A drone's folding arm is locked by a nut that the pilot turns with bare or gloved hands. Design that nut.

Take the joint's split as x = 0, outward positive. The fixed half is aluminium and ends in a right-hand square thread from x = -11 to the split: 39.2 over the crests, 36.8 at the roots, pitch 4, groove 2.2. The swinging half has a flange of 36.92 diameter that ends in a shoulder at x = 23, and behind it a 34 mm sleeve as far as a fixed ring at x = 60. The nut stays on the arm and must draw back past x = 15 before the arm can swing.

Two opposed spring noses, 8 wide and centred at x = 15.5, press outward to a radius of 19.1 and should click as the nut turns. The joint is bent by 31.5 N m. Expect rain, grit and daily use. Quantity: 2,400 a year, six per craft.

A nut that is 41 mm long reaches from x = -13, over the thread, to a 5 mm lip behind the flange's shoulder. Drawn back against the ring, it starts at x = 19 and clears the joint.

The bore is 37 mm, 0.08 over the flange, so the nut works as a sleeve across the split as well as pulling the halves together. The lip is bored 34.3 to slide on the sleeve.

I turn it from thick 6061 tube and cut the thread in the lathe, with a relief behind it for the tool. Anodising and grease keep the thread from galling on the aluminium one.

Sixteen flutes 0.8 mm deep give wet fingers a hold on the 43 mm outside. Under them, inside, run sixteen notches 0.5 mm deep for the spring noses. They are 34 mm long, so the clicks work tight or slack. The thinnest wall is 0.95 mm, where flutes cross the relief. Counted at that depth all round, it sees 26 MPa.

CAD program (CadQuery, mm):

```python
"""Lock nut. It is drawn along x with its threaded end on x = 0, which is x = -13 from the joint's split; +x points outward."""

import cadquery as cq

LOCK_THREAD, LOCK_ROOT, LOCK_PITCH, LOCK_GROOVE, LOCK_PLAY, LOCK_THREAD_L = 39.2, 36.8, 4, 2.2, 0.2, 11  # coarse square thread
NUT_D, NUT_BAND_D, NUT_BAND, NUT_L, NUT_X = 43, 41, 5, 41, -13
NUT_THREAD_L, NUT_RELIEF, NUT_LIP, NUT_LIP_BORE = 12, 6, 5, 34.3
NUT_BORE, NUT_ROOT, NUT_RELIEF_D = LOCK_ROOT + LOCK_PLAY, LOCK_THREAD + LOCK_PLAY, LOCK_THREAD + LOCK_PLAY + 0.1
FLUTES, FLUTE_D, FLUTE_DEPTH, FLUTE_FROM = 16, 8, 0.8, 7
LIP_CHAMFER = 0.3
NOTCH_DEPTH, NOTCH_L = 0.5, 34  # one under each flute, and as round
EDGE = 0.5  # lead-in chamfers


def turned(profile):
    """A solid of revolution from rows of diameter and place along the axis."""
    points = [(at, d / 2) for d, at in profile]
    return cq.Workplane("XZ").polyline(points).close().revolve(360, (0, 0, 0), (1, 0, 0))


def thread_groove(inner, outer, start, turns):
    """The turns of a right-hand square groove about x; its near flank begins at that x on the +y side."""
    helix = cq.Wire.makeHelix(LOCK_PITCH, LOCK_PITCH, inner / 2)
    section = [(inner / 2, 0), (outer / 2, 0), (outer / 2, LOCK_GROOVE), (inner / 2, LOCK_GROOVE)]
    turn = cq.Workplane("XZ").polyline(section).close().sweep(helix, isFrenet=True).val()
    return [
        turn.moved(cq.Location(cq.Plane.named("YZ", origin=(start + n * LOCK_PITCH, 0, 0))))
        for n in range(turns)
    ]


FORK_GROOVE_X = -LOCK_THREAD_L - LOCK_PITCH - 3
FLANK_COAT = 0.02  # the nut stands tight: only the anodising lies between the loaded flanks
NUT_GROOVE_X = FORK_GROOVE_X - (LOCK_PITCH - LOCK_GROOVE) - FLANK_COAT - NUT_X
NUT_OUTSIDE = [(NUT_BAND_D + 1, 0), (NUT_D, EDGE), (NUT_D, NUT_L - NUT_BAND - 1), (NUT_BAND_D, NUT_L - NUT_BAND), (NUT_BAND_D, NUT_L - 1.5), (NUT_BAND_D - 3, NUT_L)]
NUT_INSIDE = [(NUT_ROOT + 0.2, 0), (NUT_BORE, 1.3), (NUT_BORE, NUT_L - NUT_LIP), (NUT_LIP_BORE + 2 * LIP_CHAMFER, NUT_L - NUT_LIP), (NUT_LIP_BORE, NUT_L - NUT_LIP + LIP_CHAMFER), (NUT_LIP_BORE, NUT_L)]

nut = turned([*NUT_OUTSIDE, *NUT_INSIDE[::-1]])
nut = nut.cut(cq.Workplane("YZ", origin=(NUT_THREAD_L, 0, 0)).circle(NUT_RELIEF_D / 2).extrude(NUT_RELIEF))
for turn in thread_groove(NUT_BORE - 1, NUT_ROOT, NUT_GROOVE_X, 5):
    nut = nut.cut(cq.Workplane(obj=turn))

flutes = (
    cq.Workplane("YZ", origin=(FLUTE_FROM, 0, 0))
    .polarArray((NUT_D + FLUTE_D) / 2 - FLUTE_DEPTH, 0, 360, FLUTES)
    .circle(FLUTE_D / 2)
    .extrude(NUT_L)
)
nut = nut.cut(flutes)

# neighbouring notch circles overlap, so the sketch joins them into one face
notches = (
    cq.Sketch()
    .parray((NUT_BORE - FLUTE_D) / 2 + NOTCH_DEPTH, 0, 360, FLUTES)
    .circle(FLUTE_D / 2)
    .reset()
    .clean()
)
nut = nut.cut(cq.Workplane("YZ").placeSketch(notches).extrude(NOTCH_L))

result = nut
```
